Twelve identical segments form the magnetic ring of a servo motor, each a 60 mm high stack carrying one coil. This is one layer of a segment. Dimensions are from the motor's axis, with x along the tooth.

- Rotor: 110.4 diameter, ten poles, 0.8 mm air gap; the field alternates at up to 292 Hz.
- Housing: 175 bore, shrunk on 0.09 tight.
- Neighbouring segments meet it at ±15° and must hold together as a ring before the housing is fitted.
- Coil: x 60.5 to 75.3, window 19.9 wide, with insulation up to 1.4 thick on each side of the tooth. It is wound on the finished segment.
- In one segment, two 5 mm radial pins enter the back on the centreline, down to x 85.1, and take 530 N each.
- The layers must be lined up while they are bonded.
- 4,320,000 a year.

More than four million a year calls for stamping, with slots and outline cut in one stroke. The strip is 0.5 mm M400-50A with bonding varnish, so 120 layers make a stack. Thinner strip would cut losses at 292 Hz but need more strokes.

The tooth is 17 mm wide, which fits the coil window with its insulation. Its flux splits two ways in the yoke, which is 10.5 mm deep beside the back notch but 7.8 mm at the joints. There the iron works a little harder than in the tooth. The tip widens to 24 mm to collect flux and retain the insulation.

At one joint a round tongue of 1.8 mm radius has its centre 1.1 mm beyond the edge. Its neck is therefore narrower than its head, and the matching groove, 0.05 mm larger in radius, cannot pull off sideways. A back notch 5.1 wide and 2.7 deep takes the pins. Three slots of 4 × 1.5 mm locate the layers in the bonding jig.

The part in build123d (millimetres):

```python
"""Stator sheet."""

import math
from build123d import *

FRAME = 190
HALF = FRAME / 2
LEAD = 0.5  # radius of the back notch's inner corners
SHRINK = 0.09  # H7/s6, tight up to about 85 C; hotter than that, the pins and the retaining compound hold the stator
SLOTS = 12
SHEET = 0.5
WEDGE = 180 / SLOTS
STATOR_D, STATOR_BORE = 175, 112
TOOTH_W, TOOTH_ROOT, YOKE_X = 17, 59.5, 77
TIP_X, TIP_Y = 56.5, 12
TONGUE, TONGUE_R, TONGUE_PLAY = (83.6, 1.1), 1.8, 0.05  # its centre lies beyond the joint, so that the groove holds it by its neck
PIN_D = 5
BACK_NOTCH = (PIN_D + 0.1, 2.7)
JIG_SLOT, JIG_SLOTS = (4, 1.5), [(63, 0, 0), (81.5, 13, 99), (81.5, -13, 81)]  # they line the sheets up while bonding


def tan(degrees):
    return math.tan(math.radians(degrees))


def polar(r, degrees):
    return r * math.cos(math.radians(degrees)), r * math.sin(math.radians(degrees))


def turned(point, degrees):
    return polar(math.hypot(*point), math.degrees(math.atan2(point[1], point[0])) + degrees)


with BuildPart() as sheet:
    with BuildSketch():
        edge = YOKE_X * tan(WEDGE)
        flank = [(STATOR_BORE / 3, TIP_Y), (TIP_X, TIP_Y), (TOOTH_ROOT, TOOTH_W / 2), (YOKE_X, TOOTH_W / 2), (YOKE_X, edge), polar(HALF, WEDGE)]
        Polygon(*[(x, -y) for x, y in flank], *flank[::-1], align=None)
        Circle((STATOR_D + SHRINK) / 2, mode=Mode.INTERSECT)
        Circle(STATOR_BORE / 2, mode=Mode.SUBTRACT)
        with Locations(turned(TONGUE, WEDGE)):
            Circle(TONGUE_R)
        with Locations(turned(TONGUE, -WEDGE)):
            Circle(TONGUE_R + TONGUE_PLAY, mode=Mode.SUBTRACT)
        with Locations((STATOR_D / 2, 0)):
            RectangleRounded(2 * BACK_NOTCH[1], BACK_NOTCH[0], LEAD, mode=Mode.SUBTRACT)
        with Locations([Location((x, y, 0), (0, 0, turn)) for x, y, turn in JIG_SLOTS]):
            Rectangle(*JIG_SLOT, mode=Mode.SUBTRACT)
    extrude(amount=SHEET)

result = sheet.part
```
